- Coloured strip that covers the joint between a robot's outer shell and its left wheel housing, round the front wheel arch and along the sill.
- Datum: ground midway between axles; x left, y rearward, z up, mm. The shell's skin is supplied as a surface.
- Edge to cover (y, z): (−322, 86), (−316, 124), (−291, 178), (−250, 209), (−190, 222), (−133, 205), (−95, 168), (−55, 66), (−10, 70). At y −30 the shell's edge has a notch for a boss, 7.2 wide and up to z 71.6, which the strip must cover too.
- Front wheel: radius 100, centre y −195, z 100. Rocking lifts its top to z 217.
- Housing: 3.4 holes along x at (y, z) (−30, 68) and (30, 71.5), reached from inside. Their pads face outward at x 192.6 and 202.1.
- Behind a ledge that ends at y 55, the surface steps in to a plane: x 195 at y −10, leaning out 9° rearward. The strip follows its edge up to z 145.
- Sun, rain, kicked stones. 3,000 a year.

The strip sits in full sun, so it is moulded in coloured ASA, 2.5 mm thick. It follows the skin with 0.15 mm left for the bond.

Over the wheel it is only 7 mm wide. Its upper edge laps 4 mm onto the shell, and its lower edge hangs 3 mm below the joint, at 219 mm. That leaves 2 mm over the risen wheel, so the strip can't be deeper there.

Along the sill, two 6 mm bosses reach inward to the housing's pads. Thread-forming screws enter them from inside, and no head shows. The pilot holes end at the back of the strip, so its face stays whole.

Behind the ledge the strip steps in to the slanting plane and runs up its edge as a narrow fin. The mould opens sideways, and the long edges have 1 degree of draft that way.

The part in build123d (millimetres):

```python
"""Left trim."""

import math
from functools import cache
from build123d import *

DRAFT = 1
BOND = 0.15
TRIM_T = 2.5
ROOF = {
    -450: [(20, 163), (50, 163), (75, 163), (95, 162), (110, 159), (122, 155), (135, 148)],
    -390: [(20, 195), (50, 195), (75, 194), (95, 193), (108, 192), (120, 190), (133, 184)],
    -330: [(20, 222), (45, 220), (70, 216), (95, 213), (114, 214), (124, 218), (135, 211)],
    -270: [(22, 247), (48, 245), (72, 239), (98, 230), (122, 233), (133, 239), (142, 229)],
    -210: [(25, 270), (60, 267), (86, 260), (106, 244), (127, 246), (138, 254), (148, 243)],
    -150: [(28, 290), (68, 285), (98, 277), (116, 252), (133, 248), (143, 254), (154, 241)],
    -90: [(30, 305), (75, 302), (108, 293), (125, 263), (141, 250), (152, 248), (161, 234)],
    -30: [(30, 314), (78, 312), (116, 304), (133, 273), (149, 255), (161, 250), (165, 232)],
    30: [(30, 315), (80, 313), (120, 305), (138, 274), (152, 257), (163, 252), (166, 233)],
    90: [(30, 311), (80, 310), (119, 302), (139, 276), (152, 260), (162, 257), (165, 240)],
    150: [(30, 312), (75, 311), (114, 303), (136, 280), (150, 268), (159, 267), (162, 254)],
    210: [(30, 312), (70, 311), (108, 301), (130, 282), (145, 275), (155, 274), (158, 260)],
    270: [(28, 293), (65, 290), (100, 279), (122, 266), (137, 260), (147, 259), (151, 244)],
    330: [(25, 250), (58, 247), (88, 238), (108, 227), (122, 219), (132, 214), (138, 201)],
}
FLANK = {
    -450: [(153, 136), (167, 124), (174, 117), (181, 109), (189, 97), (193, 89), (197, 79), (201, 66), (204, 53), (206, 40)],
    -390: [(151, 172), (166, 159), (170, 155), (182, 139), (187, 130), (193, 114), (197, 99), (201, 79), (204, 60), (206, 40)],
    -330: [(150, 202), (164, 191), (173, 181), (180, 169), (186, 154), (190, 139), (194, 119), (198, 92), (201, 66), (203, 40)],
    -270: [(160, 219), (168, 214), (176, 207), (181, 197), (184, 183), (186, 167), (189, 139), (191, 118), (194, 83), (197, 40)],
    -210: [(163, 235), (175, 229), (181, 225), (185, 217), (186, 210), (188, 188), (190, 162), (192, 134), (195, 91), (198, 40)],
    -150: [(170, 231), (179, 225), (185, 219), (188, 211), (190, 200), (192, 180), (194, 154), (196, 124), (198, 92), (201, 40)],
    -90: [(174, 216), (182, 202), (188, 189), (191, 178), (193, 166), (195, 148), (196, 135), (198, 111), (200, 84), (203, 40)],
    -30: [(169, 203), (174, 176), (178, 156), (181, 141), (185, 126), (190, 109), (196, 91), (202, 73), (205, 56), (208, 40)],
    30: [(170, 194), (176, 168), (181, 156), (184, 144), (190, 129), (202, 113), (212, 98), (216, 82), (218, 62), (220, 40)],
    90: [(171, 221), (185, 209), (191, 205), (192, 196), (196, 181), (210, 169), (221, 158), (223, 140), (224, 90), (226, 40)],
    150: [(169, 250), (183, 246), (190, 244), (191, 236), (195, 226), (209, 221), (220, 214), (224, 194), (226, 120), (229, 40)],
    210: [(165, 258), (178, 256), (185, 255), (186, 247), (191, 239), (205, 235), (215, 229), (221, 209), (224, 130), (228, 40)],
    270: [(158, 239), (169, 235), (176, 234), (178, 226), (183, 218), (195, 215), (205, 209), (210, 189), (214, 120), (219, 40)],
    330: [(144, 193), (151, 188), (157, 184), (160, 176), (165, 167), (173, 160), (180, 150), (185, 130), (189, 85), (193, 40)],
}
BODY = {y: ROOF[y] + FLANK[y] for y in ROOF}
BROW_Z, FOOT_Z, PLAN_DRAFT = 158, 55, 2
NOSE = [(0, -440), (50, -436), (90, -426), (119, -411), (140, -393), (156, -367), (167, -335), (173, -308), (181, -280), (192, -253), (230, -180)]
NOSE_FOOT = [(0, -407), (43, -405), (83, -400), (115, -390), (136, -376), (156, -357), (176, -335), (187, -311), (197, -283), (206, -253), (237, -180)]
TAIL = [(252, 204), (224, 250), (190, 291), (136, 318), (67, 328), (0, 330)]
TAIL_FOOT = [(259, 208), (230, 255), (195, 297), (139, 325), (68, 335), (0, 337)]
TAIL_TOP = [(236, 184), (204, 222), (168, 258), (122, 294), (62, 314), (0, 318)]
TRIM_OUTER = [(-339, 86.5), (-326, 130), (-296, 181), (-252, 213), (-190, 226), (-131, 209), (-91, 171), (-66, 120), (-48, 72)]
TRIM_SILL = [(-8, 74.5), (53, 78.5), (58, 84), (74, 111), (90, 145)]
TRIM_FIN = [(93, 145), (83, 114), (72, 72)]
SILL_EDGE = [TRIM_FIN[-1], (0, 64), (-57, 61)]
TRIM_INNER = [SILL_EDGE[-1], (-74, 117), (-98, 166), (-134, 202), (-190, 219), (-248, 206), (-288, 176), (-312, 126), (-318, 86.5)]
TRIM_SCREWS, TRIM_BOSS_D, TRIM_PAD = [(-30, 68), (30, 71.5)], 6, (7, 0.8)
HOUSE_DRAFT = 3
SILL_WALL, SILL_WALL_SLANT, SILL_WALL_START = (195, -10), 9, [(201, -55), -40]  # the scoop's floor from above: a point (x, y) and its angle
LEDGE = [(-7, 76.5), (55, 80.5)]
LEDGE_GAP = 0.7
LEDGE_X, LEDGE_FALL = 220, 3  # it has that height at this x, and sheds rain by this angle


def slope(degrees):
    return math.tan(math.radians(degrees))


def flipped(run):
    return [(-u, v) for u, v in reversed(run)]


def across(run):
    """A curve that starts or ends on the centre plane, continued through it."""
    return flipped(run)[:-1] + run if run[0][0] == 0 else run + flipped(run)[1:]


def mitres(points, closed):
    """At each corner of a chain, the shift that moves both its sides by 1 to the left."""
    sides = [(Vector(b) - Vector(a)).normalized() for a, b in zip(points, points[1:] + points[:1])]
    if not closed:
        sides[-1] = sides[-2]
    normals = [Vector(-s.Y, s.X) for s in sides]
    before = [normals[-1] if closed else normals[0]] + normals[:-1]
    return [(a + b) / (1 + a.dot(b)) for a, b in zip(before, normals)]


def outline(runs, inset=0.0):
    """A closed wire through runs of points: a run is a spline, and lines close the gaps between runs."""
    points = list(dict.fromkeys(p for run in runs for p in run))
    turning = sum(a[0] * b[1] - a[1] * b[0] for a, b in zip(points, points[1:] + points[:1]))
    moved = {p: Vector(p) + m * math.copysign(1, turning) * inset for p, m in zip(points, mitres(points, True))}
    edges = []
    for run, following in zip(runs, runs[1:] + runs[:1]):
        if len(run) > 2:
            edges.append(Edge.make_spline([moved[p] for p in run]))
        elif len(run) == 2:
            edges.append(Edge.make_line(moved[run[0]], moved[run[1]]))
        if run[-1] != following[0]:
            edges.append(Edge.make_line(moved[run[-1]], moved[following[0]]))
    return Wire(edges)


def corners(points):
    return [[p] for p in points]


def prism(runs, start, end, inset=0.0, draft=0.0, true_at=None, plane=Plane.XY):
    """The outline drawn from start to end along the plane's normal. It narrows by the draft on its way, and has its own size at true_at."""
    true_at = start if true_at is None else true_at
    way = math.copysign(slope(draft), (end - start) * draft)
    return Solid.make_loft([plane.offset(h) * outline(runs, inset + (h - true_at) * way) for h in (start, end)], ruled=True)


def post(x, y, root, tip, d, draft=0.6):
    """A drafted boss or core pin, d across at its tip."""
    high = abs(tip - root)
    return Solid.make_cone(d / 2 + high * slope(draft), d / 2, high, Plane((x, y, root), z_dir=(0, 0, tip - root)))


def cored(x, y, mouth, floor, d):
    """The hole that a core pin leaves: d across at half its depth."""
    return post(x, y, mouth, floor, d - abs(floor - mouth) * slope(0.6))


PILOT = {2.9: 2.3, 3.9: 3.1}  # cored holes for thread-forming screws


@cache
def body(depth):
    """The lofted body, taken that far under its outer face."""
    stations, wires = list(BODY), []
    for k, y in enumerate(stations):
        ahead, behind = stations[max(k - 1, 0)], stations[min(k + 1, len(stations) - 1)]
        points, first, last = (flipped(BODY[s]) + BODY[s] for s in (y, ahead, behind))
        poles = []
        for p, m, a, b in zip(points, mitres(points, False), first, last):
            rise = (Vector(b) - Vector(a)).dot(m.normalized()) / (behind - ahead)
            q = Vector(p) - m * depth * math.hypot(1, rise)
            poles.append(Vector(q.X, y, q.Y if p != points[0] and p != points[-1] else p[1]))
        knots = [0, 0, 0, *range(len(poles) - 2), *[len(poles) - 3] * 3]
        wires.append(Wire([Edge.make_bspline(poles, knots, 3), Edge.make_line(poles[-1], poles[0])]))
    return Solid.make_loft(wires)


@cache
def plan(depth):
    """Nose and tail, seen from above."""
    levels = [(FOOT_Z, NOSE_FOOT, TAIL_FOOT, 0), (BROW_Z, NOSE, TAIL, 0), (340, NOSE, TAIL_TOP, (340 - BROW_Z) * slope(PLAN_DRAFT))]
    return Solid.make_loft([Plane.XY.offset(z) * outline([across(nose), across(tail)], depth + lean) for z, nose, tail, lean in levels], ruled=True)


@cache
def skin(depth):
    """The body between nose and tail."""
    with BuildPart() as whole:
        add(body(depth))
        add(plan(depth), mode=Mode.INTERSECT)
    return whole.part


def sideways(runs, start, end, inset=0.0, draft=0.0, true_at=None):
    """An outline (y, z) drawn along x."""
    return prism(runs, start, end, inset, draft, true_at, Plane.YZ)


def sill_x(y):
    return SILL_WALL[0] + (y - SILL_WALL[1]) * slope(SILL_WALL_SLANT)


def behind_sill(depth):
    """All that lies so far behind the scoop's floor, or further. At its front end the floor turns out to the well's rim."""
    (x, y), turn = SILL_WALL_START
    return prism(corners([(x, -110), (x, y), (sill_x(turn), turn), (sill_x(130), 130), (100, 130), (100, -110)]), 10, 200, depth)


def ledge_z(x, y):
    (y0, z0), (y1, z1) = LEDGE
    return z0 + (z1 - z0) * (y - y0) / (y1 - y0) + (LEDGE_X - x) * slope(LEDGE_FALL)


def along_x(shape):
    """What is built along z at (y, z), laid along x."""
    return Plane.YZ * shape


def trim_step(depth, gap=LEDGE_GAP):
    """That gap behind the ledge, the trim steps in from the skin to the scoop's floor."""
    def section(x):
        wider = (x - LEDGE_X) * slope(HOUSE_DRAFT)
        ends = (LEDGE[1][0] + gap - wider, 120 + wider)
        return Plane.YZ.offset(x) * outline(corners([*((y, ledge_z(x, y) - TRIM_T - BOND - depth) for y in ends), *((y, 170 + wider) for y in ends[::-1])]))
    return Solid.make_loft([section(x) for x in (190, 250)], ruled=True) - behind_sill(depth)


@cache
def make_left_trim():
    with BuildPart() as back:
        add(skin(-BOND) - trim_step(-BOND))
        for y, z in TRIM_SCREWS:
            tip = sill_x(y) + TRIM_PAD[1]
            add(along_x(post(y, z, tip + 22, tip, TRIM_BOSS_D) - cored(y, z, tip, tip + 14, PILOT[2.9])), mode=Mode.SUBTRACT)
    with BuildPart() as trim:
        add(sideways([TRIM_OUTER, *corners(TRIM_SILL), TRIM_FIN, [SILL_EDGE[1]], TRIM_INNER], 155, 235, draft=DRAFT, true_at=200))
        add(skin(-BOND - TRIM_T) - trim_step(-BOND - TRIM_T, -5), mode=Mode.INTERSECT)
        add(back.part, mode=Mode.SUBTRACT)
    return trim.part


result = make_left_trim()
```
